- Folding arm for the front right motor of a 215 g drone; 60,000 a year.
- Datum: hinge axis, arm's underside at height 0.
- Motor axis 81.8 mm along, 7.4 mm outboard; mounting face 6.5 mm up, two M1.6 screws 10 mm apart. Thrust 1.4 N, torque 12 mN·m.
- Hinge seats on the body: 7.05 mm ring below, its top at 2.3 mm; 5.5 mm hole above, its mouth at 9.5 mm.
- Swing 124°. The open stop lies 6.5 mm outboard of the axis, 3.5 to 15 mm along. Folded, the body's flank is 3.0 mm inboard from 15 mm on; nearer the axis, the body's shoulder lies over the arm, 9.7 mm up.
- A 3.3 mm spring on the hinge axis pushes up with 23 N at most.
- Below the spring, a detent cam slides on a 2 mm pin that reaches 10.1 mm up. The arm turns the cam by a lug 2.65 mm wide, 2.4 to 3.6 mm up, which rises by 0.9 mm during the swing.
- Three motor leads and an antenna lead, 0.8 mm each, pass to the body through the hinge.
- From below, the leg's disc closes the pod, 0.9 to 1.9 mm up, on the motor screws; a cover closes the channel, 1.2 to 2.2 mm up, on two 1.4 mm thread-forming screws.
- Blades: stay below 13 mm within 59 mm of the motor.
- Dry outdoor use; half-metre drops.

Stiffness, toughness and a path for leads are wanted in one piece, so the arm is a PC-ABS moulding: a 9.1 mm wide channel, open below, with 1.1 mm walls.

Thrust bends it most near the root. There 1.4 N × 69 mm = 97 N·mm acts on side walls 9.4 mm high, about 3 MPa, so landings matter more than flight. The back is 13.1 mm high from about 15 mm out and falls to 11.6 mm at 38 mm out, under the blades.

The root is a 13.2 mm barrel. Its bore turns on the lower ring, and a 5.4 mm journal on top enters the upper hole. Inside, a sleeve holds the spring and leaves about 0.85 mm all round for the leads. They leave by a slot in the barrel's upper part; the wall below it is left whole. A 19 mm pod with a 1.1 mm deck carries the motor.

The part in CadQuery (millimetres):

```python
"""Front right arm, drawn as the left one and then mirrored.
The origin is the middle of the beam, abreast of the hinge, whose axis stands at x = 1.95 in the finished part.
The arm points along +y, outboard is -x, and the underside is z = 0.
WAIST, TAIL, FLANK, FRONT_HINGE and BACK_CORNER are places on the left of the drone's body, whose nose points to -y."""

import math
import cadquery as cq

SIDES = (1, -1)
DRAFT = math.tan(math.radians(0.7))
SMALL_SCREW = 1.4
METRIC = 1.6
PILOT = 0.8  # of the screw's diameter
SMALL_BOSS = 3.0
WAIST = 20.1
TAIL = 55.3
FLANK = [(32, -20.1, 0), (WAIST, -14.4, 7), (WAIST, TAIL, 1.8)]  # the cut-out for the front arm, then the waist
FRONT_HINGE = (23.1, -29.2, 34.2)
FRONT_INSET = 1.95  # the front hinge lies so far inside the middle of its beam, in a barrel that much larger
FRONT_POD = (5.45, 81.8)  # motor axis: outward, along
FRONT_CLOCK = 4
ARM_HALF, ARM_HEIGHT, ARM_WALL = 4.55, 9.5, 1.1
FRONT_BACK = [(0, 13.1), (20, 13.1), (38, 11.6)]  # y, height: the front arm's back carries the shoulder on, and falls under the blades
BACK_CORNER = [(32, -15.4, 0), (28.0, -18.2, 0)]  # it is cut back here, to pass the flank as the arm opens
BARREL, BARREL_BORE, BARREL_ROOF = 9.3, 7.2, 8.3
FRONT_FOOT = 1.0
ROOT_STEP = 12.1  # the arm clears the lower hinge seat this far out
POD, POD_HEIGHT, POD_ROOM = 19.0, 8.9, 16.8
POD_DECK, MOTOR_ROOM = (5.4, 6.5), 15.5
POD_COVER = (0.9, 1.9)
WIRE_COVER = (1.2, 2.2)
JOURNAL = 5.4
FRONT_JOURNAL_TOP = 11.5
PIN, PIN_LENGTH, PIN_FOOT = 2.0, 10, 0.1  # ISO 2338 dowel that guides cam and spring
THROAT, THROAT_KNEE, THROAT_END = 2.8, 6.6, 12.6  # from the barrel into the arm: way of the wires, and keyway of the cam
GROMMET = (1.9, 8.4, 10.8)  # its pocket in the throat: half width, from y, to y
SLOT_ANGLE, SLOT_FLOOR = 158, 4.6
SLEEVE = (3.5, 5.32)  # round the spring, down to the slot's floor; the wires lie outside it
SPRING_SEAT = 8.9
MOTOR_HOLES = 5.0  # radius


def oblong(x0, x1, y0, y1):
    return [(x0, y0, 0), (x1, y0, 0), (x1, y1, 0), (x0, y1, 0)]


def turned(x, y, degrees, about=(0, 0)):
    c, s = math.cos(math.radians(degrees)), math.sin(math.radians(degrees))
    return about[0] + x * c - y * s, about[1] + x * s + y * c


def outline(corners, z=0, inset=0, plane="XY"):
    """A wire through corners (x, y, radius), anticlockwise, set in by inset, at height z."""
    points = [cq.Vector(x, y) for x, y, _ in corners]
    ways = [(b - a).normalized() for a, b in zip(points, points[1:] + points[:1])]
    bends = []
    for k, (_, _, radius) in enumerate(corners):
        a, b = ways[k - 1], ways[k]
        turn = math.atan2(a.cross(b).z, a.dot(b))
        inward = cq.Vector(-a.y - b.y, a.x + b.x).normalized()
        tip = points[k] + inward * (inset / math.cos(turn / 2))
        r = radius and max(radius - inset * math.copysign(1, turn), 0.2)
        reach, rise = r * abs(math.tan(turn / 2)), math.copysign(r / math.cos(turn / 2) - r, turn)
        bends.append([(p.x, p.y) for p in (tip - a * reach, tip + inward * rise, tip + b * reach)])
    path = cq.Workplane(plane).workplane(offset=z).moveTo(*bends[0][0])
    for k, (start, middle, end) in enumerate(bends):
        if k:
            path = path.lineTo(*start)
        if corners[k][2]:
            path = path.threePointArc(middle, end)
    return path.close().val()


def loft(wires):
    return cq.Workplane(obj=cq.Solid.makeLoft(wires, True))


def tapered(corners, *levels):
    """The outline lofted through levels (z, inset)."""
    return loft([outline(corners, *level) for level in levels])


def drafted(corners, root, tip, inset=0):
    """The outline at its root, narrowing toward its tip by the draft."""
    return tapered(corners, (root, inset), (tip, inset + DRAFT * abs(tip - root)))


def block(x0, x1, y0, y1, z0, z1):
    return cq.Workplane("XY").box(x1 - x0, y1 - y0, z1 - z0, centered=False).translate((x0, y0, z0))


def rib(x0, x1, y0, y1, root, tip):
    """A rib of that size at its tip."""
    return drafted(oblong(x0, x1, y0, y1), root, tip, -DRAFT * abs(tip - root))


def rod(x, y, z0, z1, d0, d1=None):
    """A cylinder, or a cone from d0 at z0 to d1 at z1."""
    if d1 is None:
        return cq.Workplane(obj=cq.Solid.makeCylinder(d0 / 2, abs(z1 - z0), cq.Vector(x, y, min(z0, z1))))
    (low, d_low), (high, d_high) = sorted([(z0, d0), (z1, d1)])
    return cq.Workplane(obj=cq.Solid.makeCone(d_low / 2, d_high / 2, high - low, cq.Vector(x, y, low)))


def boss(x, y, root, tip, d):
    """A round boss of diameter d at its tip."""
    return rod(x, y, root, tip, d + 2 * DRAFT * abs(tip - root), d)


def bore(x, y, mouth, floor, d, lead=0.25):
    """A hole with a lead-in at its mouth; a deep one has draft about its mean size."""
    depth = floor - mouth
    sizes = (d + DRAFT * depth, d - DRAFT * depth) if depth > 4 else (d, None)
    return rod(x, y, mouth, floor, *sizes).union(rod(x, y, mouth, mouth + lead + 0.1, d + 2 * lead, d - 0.2))


def beam_rows():
    """Along the arm: y, inner face, height. It dips and narrows where it runs into the pod."""
    out, length = FRONT_POD
    return [
        *[(y, -ARM_HALF, top) for y, top in FRONT_BACK],
        (length - 19, -ARM_HALF, ARM_HEIGHT - 0.1),
        (length - 14, -ARM_HALF, POD_HEIGHT - 0.7),
        (length - 4, out - 7.6, POD_HEIGHT - 0.7),
    ]


def beam(wall=0.0):
    sections = []
    for y, inner, top in beam_rows():
        lean = DRAFT * top
        corners = [(inner, -2 * wall, 0), (ARM_HALF, -2 * wall, 0), (ARM_HALF - lean, top, 3.0), (inner + lean, top, 1.5)]
        sections.append(outline(corners, -y, wall, "XZ"))
    shoulder = [(10, -40, 0), (FLANK[0][0], -40, 0), *BACK_CORNER, FLANK[1], (WAIST, 0, 0), (10, 0, 0)]
    under_shoulder = tapered(shoulder, (ARM_HEIGHT - 0.1 - wall, -0.25 - wall), (15, -0.35 - wall))
    return loft(sections).cut(under_shoulder.translate((-FRONT_HINGE[0] - FRONT_INSET, -FRONT_HINGE[1], 0)))


def cover_screws():
    return [(0, 23.0), (0, FRONT_POD[1] - 22)]


def motor_screws():
    return [turned(s * MOTOR_HOLES, 0, FRONT_CLOCK, FRONT_POD) for s in SIDES]


def wire_hole():
    """Where the motor's leads pass the deck, between two spokes of its base."""
    return turned(6.2, 0, 225 + FRONT_CLOCK % 90, FRONT_POD)


def spun(body, degrees):
    return body.rotate((0, 0, 0), (0, 0, 1), degrees)


def in_barrel(body):
    """On the hinge's axis, with y along the throat."""
    skew = math.degrees(math.atan2(FRONT_INSET, THROAT_KNEE))
    return spun(body, -skew).translate((-FRONT_INSET, 0, 0))


def channel(half, y0, y1):
    return drafted(oblong(-half, half, y0, y1), 0, BARREL_ROOF, -0.05)


def barrel_room():
    """The bore round the spring's sleeve, the seats of spring and pin, and the throat with the grommet's pocket.
    The sleeve is open toward the wires' slot, so that crimped contacts and the antenna's U.FL plug pass before the spring goes in."""
    sleeve = boss(0, 0, BARREL_ROOF, SLOT_FLOOR, SLEEVE[1]).cut(spun(channel(THROAT / 2, 0, SLEEVE[1]), SLOT_ANGLE))
    inside = (
        rod(0, 0, 0, BARREL_ROOF, BARREL_BORE + 0.05, BARREL_BORE - 0.1)
        .union(channel(THROAT / 2, 2, THROAT_KNEE + 0.6))
        .cut(sleeve)
        .union(rod(0, 0, SLOT_FLOOR, SPRING_SEAT, SLEEVE[0], SLEEVE[0] - 0.1))
        .union(bore(0, 0, SPRING_SEAT, PIN_FOOT + PIN_LENGTH + 0.2, PIN + 0.2, lead=0.1))
    )
    return in_barrel(inside).union(channel(THROAT / 2, THROAT_KNEE - 0.4, THROAT_END + 1)).union(channel(*GROMMET))


def wire_slot():
    """Open toward the top of the barrel."""
    return in_barrel(spun(drafted(oblong(-THROAT / 2, THROAT / 2, 3.1, 8), ARM_HEIGHT, SLOT_FLOOR), SLOT_ANGLE))


def make_front_left_arm():
    (x, y), barrel = FRONT_POD, BARREL + 2 * FRONT_INSET
    journal_top = FRONT_JOURNAL_TOP
    journal_tip = JOURNAL - 2 * DRAFT * (journal_top - ARM_HEIGHT)
    hollow = beam(ARM_WALL).cut(rod(x, y, POD_DECK[0], 12, POD + 1.6)).cut(rib(-6, 6, -2, THROAT_END, 14, -3))
    part = (
        rod(x, y, 0, POD_HEIGHT, POD, POD - 2 * DRAFT * POD_HEIGHT)
        .faces(">Z").edges().fillet(0.3)
        .union(beam())
        .cut(hollow)
        .union(rod(-FRONT_INSET, 0, 0, ARM_HEIGHT - 0.4, barrel, barrel - 0.22))
        .union(rod(-FRONT_INSET, 0, ARM_HEIGHT - 0.4, ARM_HEIGHT, barrel - 0.22, barrel - 1.0))
    )
    # hinge, deck and bosses
    journal = rod(-FRONT_INSET, 0, ARM_HEIGHT, journal_top - 0.3, JOURNAL, journal_tip).union(
        rod(-FRONT_INSET, 0, journal_top - 0.3, journal_top, journal_tip, journal_tip - 0.6)
    )
    part = (
        part.union(journal)
        .cut(barrel_room())
        .cut(wire_slot())
        .cut(block(-10, 10, -10, ROOT_STEP, -1, FRONT_FOOT))
        .cut(
            rod(x, y, 0, WIRE_COVER[1], POD_ROOM, POD_ROOM - 0.08)
            .union(rod(x, y, 0, POD_DECK[0], MOTOR_ROOM + 0.18, MOTOR_ROOM))
        )
        .cut(rod(x, y, POD_DECK[1], POD_HEIGHT + 1, MOTOR_ROOM, MOTOR_ROOM + 0.12))
        .cut(rod(x, y, POD_HEIGHT - 0.5, POD_HEIGHT, MOTOR_ROOM - 0.1, POD_ROOM + 0.7))
    )
    for place in motor_screws():
        part = part.union(boss(*place, POD_DECK[0], POD_COVER[1], 3.6))
    for place in cover_screws():
        part = part.union(boss(*place, 14, WIRE_COVER[1], SMALL_BOSS).intersect(beam(ARM_WALL / 2)))
    for place in cover_screws():
        part = part.cut(bore(*place, WIRE_COVER[1], ARM_HEIGHT - 1.2, PILOT * SMALL_SCREW))
    for place in motor_screws():
        part = part.cut(rod(*place, 0, POD_DECK[1], METRIC + 0.2))
    return part.cut(rod(x, y, *POD_DECK, 4.6)).cut(rod(*wire_hole(), *POD_DECK, 3.0))


result = make_front_left_arm().mirror("YZ")
```
